- Fills the gap between a servo's bottom cover and its circuit board. It keeps the board and the motor above it pressed home through vibration, and insulates the board.
- Datum: the cover's inner floor, on the motor's axis; x toward the output.
- Board: flat underside 1.7 mm above the floor, with a 3.8 mm hole on the axis. The turning end of the 1 mm motor shaft is in that hole, 2 mm above the floor, and must not be touched.
- Two soldered motor tags at x 2, y ±3, in 1.3 mm holes, stand 0.5 mm below the board. The pad must not bear on them.
- Cover lip: y ±4.46.
- It must stay in place on the cover while that is fitted.
- 30,000 a year.

Foam takes up the height errors of board, motor and case, which a moulded rib could not. It is 2.5 mm thick, so in a 1.7 mm gap it is squeezed by 0.8 mm, about a third, and keeps pushing.

Self-adhesive sheet cut on a steel-rule die gives any flat outline for almost no tooling cost, and the adhesive holds the pad on the cover.

The outline avoids the solder joints. The pad is 7.4 mm long and 8 mm wide, but from x 1 onward it narrows to a 4 mm tongue that passes between the tags, 0.35 mm clear of their holes. The tongue lets it press on both sides of the motor's axis.

Over the board's hole the foam isn't held down and would rise against the shaft. A 2 mm hole in the pad keeps it away. The corners are rounded 0.5 mm.

The part in FreeCAD (millimetres):

```python
"""Insulating pad."""

import FreeCAD as App
import Part
from FreeCAD import Vector

PAD_L, PAD_W, PAD_T, PAD_R, PAD_HOLE = 7.4, 8, 2.5, 0.5, 2  # squeezed by a third, it presses board and motor home
PAD_SHOULDER_X, PAD_TONGUE_W = 1, 4  # its tongue passes between the motor's tags
PAD_HALF = [(-PAD_L / 2, PAD_W / 2), (PAD_SHOULDER_X, PAD_W / 2), (PAD_SHOULDER_X, PAD_TONGUE_W / 2), (PAD_L / 2, PAD_TONGUE_W / 2)]
PAD_CORNERS = [(x, -y) for x, y in PAD_HALF] + PAD_HALF[::-1]

plan = Part.makePolygon([Vector(x, y, 0) for x, y in PAD_CORNERS + PAD_CORNERS[:1]])
pad = Part.Face(plan).extrude(Vector(0, 0, PAD_T))
pad = pad.makeFillet(PAD_R, [e for e in pad.Edges if abs(e.CenterOfMass.z - PAD_T / 2) < 1e-6])
pad = pad.cut(Part.makeCylinder(PAD_HOLE / 2, PAD_T + 2, Vector(0, 0, -1)))  # clears the motor's shaft

result = pad
Part.show(result)
```
